A robot's wrist hangs on this shaft, which is fixed to the forearm and lets the wrist pivot without play. Starting from the outer face of the first bearing, the datum, the shaft passes through a preloaded pair of angular contact bearings (15 mm bore, 7 mm wide, 8 mm spacer between), a second 8 mm spacer and a 14 mm thick forearm with a 15 mm hole, 44 mm in all. A 28 mm end plate with a countersunk M6 screw must then clamp the whole stack, even when the rings are up to 0.5 mm narrow in total. On the other side of the datum there is a pocket 24 mm in diameter and 4 mm deep, and the inner ring's shoulder may be 19 mm. Up to 340 N acts midway between the bearings, 19 mm from the forearm; 300 shafts a year.

The end plate has to pull against something, so the shaft gets a head at the bearing end. It is 19 mm in diameter, the allowed shoulder, and 3 mm thick, which leaves 1 mm to the pocket's floor.

The journal is 15 mm in diameter and 42.5 mm long, 1.5 mm shorter than the stack. The end plate therefore always presses on the forearm and never on the shaft, even with rings 0.5 mm narrow. One M6 screw, in a thread 13 mm deep, then preloads the bearings and fixes the shaft to the forearm together.

Bending is mild: 340 × 19 = 6.5 N m gives about 20 MPa. The diameter follows from the bearings, not from strength. I still choose 42CrMo4, turned, hardened and ground, because the bearing seats must stay exact and unmarked when the rings are fitted. Chamfers of 0.5 mm lead the rings on.

CAD program (CadQuery, mm):

```python
"""Wrist shaft. The head stands on z = 0."""

import math
import cadquery as cq

PITCH = {2: 0.4, 2.5: 0.45, 3: 0.5, 4: 0.7, 5: 0.8, 6: 1, 8: 1.25, 10: 1, 12: 1.25, 16: 1, 17: 1}  # fine from M10 up
TAP_DRILL = {3: 2.5, 4: 3.3, 5: 4.2, 6: 5, 8: 6.8, 10: 9, 12: 10.8}
DRILL_POINT = math.tan(math.radians(20))
LEAD_IN = 0.5  # chamfer on seats, spigots and shaft ends
STACK_GAP = 1.5
FORE_T = 14
END_THREAD = (6, 13)
WRIST_BEARING = (15, 28, 7)
WRIST_SPACER = 8
WRIST_INNER_SHOULDER = 19
WRIST_HEAD_T = 3
WRIST_JOURNAL = 2 * WRIST_BEARING[2] + 2 * WRIST_SPACER + FORE_T - STACK_GAP


def tapped_hole(size, depth):
    """A blind thread, with the tap drill three pitches deeper. It runs up from its mouth on z = 0."""
    core, end = TAP_DRILL[size], depth + 3 * PITCH[size]
    return (
        cq.Workplane("XZ")
        .polyline([
            (0, 0),
            (size / 2, 0),
            (size / 2, depth),
            (core / 2, depth),
            (core / 2, end),
            (0, end + core / 2 * DRILL_POINT),
        ])
        .close()
        .revolve(360, (0, 0), (0, 1))
    )


bore, end = WRIST_BEARING[0], WRIST_JOURNAL
shaft = (
    cq.Workplane("XY")
    .circle(WRIST_INNER_SHOULDER / 2)
    .extrude(WRIST_HEAD_T)
    .union(cq.Workplane("XY").circle(bore / 2).extrude(-end))
    .faces("<Z or >Z")
    .edges()
    .chamfer(LEAD_IN)
    .cut(tapped_hole(*END_THREAD).translate((0, 0, -end)))
)

result = shaft
```
